- Holds a network switch upright on the flat deck of an indoor robot stand.
- The switch is 36 wide, 102 deep and 112 mm high, and weighs 420 g. One side has two M4 threads, 12 and 88 mm behind its front and 54 mm above its bottom.
- Its ports face forward. Three 5 mm cables leave the middle of its rear, 34, 64 and 94 mm above its bottom.
- The deck has two T-slots for M8, 40 mm apart, running across the switch's depth. Their bolts are tightened from above with a straight key.
- The switch must come out forward without unbolting the holder, and needs air.
- No load beyond the switch and its cables.
- 20 a year.

The load is only 4 N, so access decides the shape. I print it in PA12: at 20 a year a mould can't pay, and printing gives the pocket, bay and openings in one piece.

The pocket is open in front, so the switch slides in and two M4 screws hold it through a 4 mm side wall. A rear opening 20 mm wide and 92 high passes all three cables. A 28 x 94 mm opening in the roof lets warm air out.

The M8 bolts can't sit under the switch. They stand in an 18 mm bay beside it, on a 6 mm floor, 40 mm apart. Two 10 mm holes in the roof above them admit the key. Five ribs, 5 mm deep and 3 thick, run along the bay's inner wall.

The model, in FreeCAD:

```python
"""Switch holder. z = 0 is the deck, y = 0 the holder's front, and y runs to the rear.

The pocket is 104 deep and the switch 102. It stands against the rear wall, so its front is at y = 2 and its bottom at z = 6.
"""

import FreeCAD as App
import Part
from FreeCAD import Vector

X = Vector(1, 0, 0)
Z = Vector(0, 0, 1)
SEAM = 0.5
CLEARANCE = {2: 2.4, 2.2: 2.6, 2.5: 2.9, 3: 3.4, 4: 4.5, 5: 5.5, 6: 6.6, 8: 9}
PROFILE = 40
SWITCH, SWITCH_AT, HOLDER_WALL, HOLDER_FLOOR = (36, 104, 112), (-194, 30), 4, 6
HOLDER_BAY, HOLDER_RIBS, HOLDER_RIB = (18, 84), range(36, 100, 15), (5, 3)  # the bay in its side: depth and length; its ribs' heights, and their section


def block(x0, x1, y0, y1, z0, z1):
    return Part.makeBox(x1 - x0, y1 - y0, z1 - z0, Vector(x0, y0, z0))


def panel(u0, u1, v0, v1, radius, z0, z1):
    """A rectangle between limits, with round corners, raised from z0 to z1."""
    plate = block(u0, u1, v0, v1, z0, z1)
    corners = [e for e in plate.Edges if e.BoundBox.XLength < 0.01 and e.BoundBox.YLength < 0.01]
    return plate.makeFillet(radius, corners)


def pegs(spots, way, d, length, start=0):
    """Cylinders that run along way, from start beyond each spot."""
    return [Part.makeCylinder(d / 2, length, spot + way * start, way) for spot in spots]


HOLDER_HALF = SWITCH[0] / 2 + HOLDER_WALL
HOLDER_BOLTS = [Vector(HOLDER_HALF + 10, y - SWITCH_AT[1], HOLDER_FLOOR) for y in (PROFILE, 2 * PROFILE)]
SWITCH_SCREWS = [Vector(-HOLDER_HALF, y, 60) for y in (14, 90)]

(width, depth, height), (bay, length), (out, thick) = SWITCH, HOLDER_BAY, HOLDER_RIB
side, top = HOLDER_HALF + bay, height + 2 * HOLDER_FLOOR

holder = panel(-HOLDER_HALF, side, 0, depth + 2 * HOLDER_WALL, 3, 0, top)
for tool in (
    block(-width / 2, width / 2 + SEAM, 0, depth, HOLDER_FLOOR, HOLDER_FLOOR + height + SEAM),
    block(-10, 10, depth, depth + 2 * HOLDER_WALL, 20, height),
    panel(-14, 14, 8, depth - 2, 2, top - HOLDER_FLOOR, top),
    block(HOLDER_HALF, side, 0, length, HOLDER_FLOOR, top - HOLDER_FLOOR),
    block(HOLDER_HALF, side - HOLDER_WALL, length + HOLDER_WALL, 2 * depth, HOLDER_FLOOR, top - HOLDER_FLOOR),
):
    holder = holder.cut(tool)

ribs = [block(HOLDER_HALF, HOLDER_HALF + out, 4, length, z, z + thick) for z in HOLDER_RIBS]
holder = holder.multiFuse(ribs).removeSplitter()

holes = pegs(HOLDER_BOLTS, -Z, CLEARANCE[8], HOLDER_FLOOR)
holes += pegs(HOLDER_BOLTS, Z, 10, HOLDER_FLOOR, top - 2 * HOLDER_FLOOR)
holes += pegs(SWITCH_SCREWS, X, CLEARANCE[4], HOLDER_WALL)
for hole in holes:
    holder = holder.cut(hole)

result = holder.removeSplitter()
Part.show(result)
```
